- Job: keeps the inner rings of two taper roller bearings apart on a worm shaft, so that a lock nut can be tightened hard without changing the bearings' setting.
- Shaft seat: 25.02 mm.
- The ring faces it touches are 25 mm in the bore and about 30 mm outside. The roller cages turn from 34 mm outward.
- Distance between the rings: 8.0 to 8.8 mm, depending on the pair as measured.
- The worm's thrust reaches 33 kN; allow for a nut clamp of the same size.
- Oil bath, up to 95 °C, turning at 360 rpm.
- One per gear unit, 300 a year.

The length decides how the bearings run, and it differs from pair to pair. I turn the blank 0.9 mm over the nominal 8 mm and grind its ends once the pair has been measured. That covers the longest case with a little to spare.

The bore is 25.1 mm, which slides over the seat without a press. The outside is 30 mm, level with the bearing rings and 2 mm clear of the cages on each side. Chamfers of 0.3 mm keep burrs off the faces. What remains of each face is about 160 mm², so 33 kN presses on it with some 210 MPa. Quenched and tempered 42CrMo4 bears that without settling, where mild steel would be close to its yield.

The model, in FreeCAD:

```python
"""Cone spacer."""

import math
import FreeCAD as App
import Part
from FreeCAD import Vector

WORM_BEARING = dict(bore=25, od=52, t=19.25, b=18, cup=15, corner=1, roller=6.4, count=16, angle=21.25, lean=18.25, apex=-48.3, reach=61.1)  # 32205 B, steep for thrust
CONE_Z, CUP_COLLAR = -42, 5.5
UPPER_CUP_Z = CONE_Z - WORM_BEARING["t"]
LOWER_CUP_Z = UPPER_CUP_Z - CUP_COLLAR
WASHER_Z = LOWER_CUP_Z - WORM_BEARING["t"]
SPACER = (25.1, 30, CONE_Z - WASHER_Z - 2 * WORM_BEARING["b"])  # bore, outside, length: ground to the measured pair, so that the nut is torqued solid


def broken(steps):
    """A turned contour of (diameter, z) corners; a third number chamfers that corner."""
    points = []
    for k, (d, z, *size) in enumerate(steps):
        if not size:
            points.append((d, z))
            continue
        for other in (steps[k - 1], steps[(k + 1) % len(steps)]):
            run = math.hypot((other[0] - d) / 2, other[1] - z)
            points.append((d + (other[0] - d) * size[0] / run, z + (other[1] - z) * size[0] / run))
    return points


def section(steps):
    """Half the section of a turned piece, to be revolved about z."""
    points = [Vector(d / 2, 0, z) for d, z in broken(steps)]
    return Part.Face(Part.makePolygon(points + points[:1]))


CONE_SPACER = [(SPACER[0], 0, 0.3), (SPACER[1], 0, 0.3), (SPACER[1], SPACER[2], 0.3), (SPACER[0], SPACER[2], 0.3)]

spacer = section(CONE_SPACER).revolve(Vector(0, 0, 0), Vector(0, 0, 1), 360)

result = spacer
Part.show(result)
```
